Three levers under an office chair's seat end in a bare steel rod, and each needs something to push or lift with the fingers. The same piece has to serve all three, on the left and on the right: 6,000 a year.

- Rod: 11.11 mm diameter, straight for the last 56 mm.
- Cross hole in the rod: 3 mm, 11 mm from its end, square to the plane in which the rod is bent.
- The hand works roughly along the direction of that hole, both down and up, with about 50 N.
- It must not turn or pull off, and is handled by many people a day, so no sharp edges.

Since the hand pushes along the cross hole, the blade lies square to it, in the plane of the rod's bend. It is the same on both faces and about the rod's axis, so one mould serves left and right, push and lift.

The blade is 42 mm wide, room for two or three fingers, and reaches 46 mm beyond the rod's end. It is 4 mm thick: 50 N at its tip bends the 32 mm wide root, 42 mm away, to under 30 MPa, which PA6-GF30 takes easily.

An 18 mm hub grips 22 mm of rod. Its bore has 0.15 mm clearance and leaves a wall of 3.4 mm, close to the blade's thickness, so the moulding cools evenly. A 3 mm hole lines up with the rod's for a spring pin, which stops both turning and pulling off. The hub's end is domed and the blade's edges have a 1.6 mm radius. A 1 mm fillet runs all round where the hub meets the blade: a sharp inside corner would be a notch just where the blade is bent most, and could treble the stress there. At a quarter of the blade's thickness, the fillet holds the peak to about 1.5 times the plain bending stress, so under 45 MPa. The bore is formed by a side core along the rod's axis.

The part in FreeCAD (millimetres):

```python
"""Paddle. Along x, with the rod's end at the origin."""

import FreeCAD as App
import Part
from FreeCAD import Vector

ROD_D = 11.112
PADDLE_L = 68
PADDLE_W = 42
PADDLE_T = 4
PADDLE_HUB_D, PADDLE_GRIP, CROSS_PIN_D, CROSS_PIN_AT = 18, 22, 3, 11
PADDLE_BORE = ROD_D + 0.15
ROOT_R = 1  # fillet between hub and blade

end = PADDLE_L - PADDLE_GRIP
outline = Part.makePolygon([
    Vector(x, y, -PADDLE_T / 2)
    for x, y in [
        (-PADDLE_GRIP + 4, -6),
        (14, -PADDLE_W / 2),
        (end, -PADDLE_W / 2),
        (end, PADDLE_W / 2),
        (14, PADDLE_W / 2),
        (-PADDLE_GRIP + 4, 6),
        (-PADDLE_GRIP + 4, -6),
    ]
])
blade = Part.Face(outline).extrude(Vector(0, 0, PADDLE_T))

# upright edges have their centre at z = 0, those of the flat faces at +-PADDLE_T / 2
shoulders = [e for e in blade.Edges if abs(e.CenterOfMass.z) < 0.1 and 0 < e.CenterOfMass.x < end - 1]
blade = blade.makeFillet(20, shoulders)
corners = [e for e in blade.Edges if abs(e.CenterOfMass.z) < 0.1 and e.CenterOfMass.x > end - 0.1]
blade = blade.makeFillet(9, corners)
rims = [e for e in blade.Edges if abs(e.CenterOfMass.z) > PADDLE_T / 2 - 0.1]
blade = blade.makeFillet(PADDLE_T / 2 - 0.4, rims)

grip = Part.makeCylinder(PADDLE_HUB_D / 2, PADDLE_GRIP + 4 - 7, Vector(-PADDLE_GRIP, 0, 0), Vector(1, 0, 0))
grip = grip.makeFillet(1, [e for e in grip.Edges if e.CenterOfMass.x < -PADDLE_GRIP + 0.1])

# the nose is drawn in the blade's plane, so that its seam lies inside the blade
nose_start = Vector(4 - 7, -PADDLE_HUB_D / 2, 0)
nose_mid = Vector(4 - 7 + 7 / 2 ** 0.5, -PADDLE_HUB_D / 2 + 7 - 7 / 2 ** 0.5, 0)
nose_end = Vector(48 ** 0.5 - 3, -1, 0)  # the 7 mm arc runs on inside the blade, so that the faces cross cleanly for the fillet
nose_profile = Part.Wire([
    Part.makeLine(Vector(4 - 7, 0, 0), nose_start),
    Part.Arc(nose_start, nose_mid, nose_end).toShape(),
    Part.makeLine(nose_end, Vector(48 ** 0.5 - 3, 0, 0)),
    Part.makeLine(Vector(48 ** 0.5 - 3, 0, 0), Vector(4 - 7, 0, 0)),
])
nose = Part.Face(nose_profile).revolve(Vector(0, 0, 0), Vector(1, 0, 0), 360)
hub = grip.fuse(nose)

bore = Part.makeCylinder(PADDLE_BORE / 2, PADDLE_GRIP, Vector(-PADDLE_GRIP, 0, 0), Vector(1, 0, 0))
cross_pin = Part.makeCylinder(CROSS_PIN_D / 2, 2 * PADDLE_HUB_D, Vector(-CROSS_PIN_AT, 0, -PADDLE_HUB_D))

paddle = blade.fuse(hub)
# the edges where the hub meets the blade
root = [
    e for e in paddle.Edges
    if -PADDLE_GRIP + 4 < e.CenterOfMass.x < 4
    and abs(e.CenterOfMass.y) < 10
    and abs(e.CenterOfMass.z) < 3
]
result = paddle.makeFillet(ROOT_R, root).cut(bore).cut(cross_pin)
Part.show(result)
```
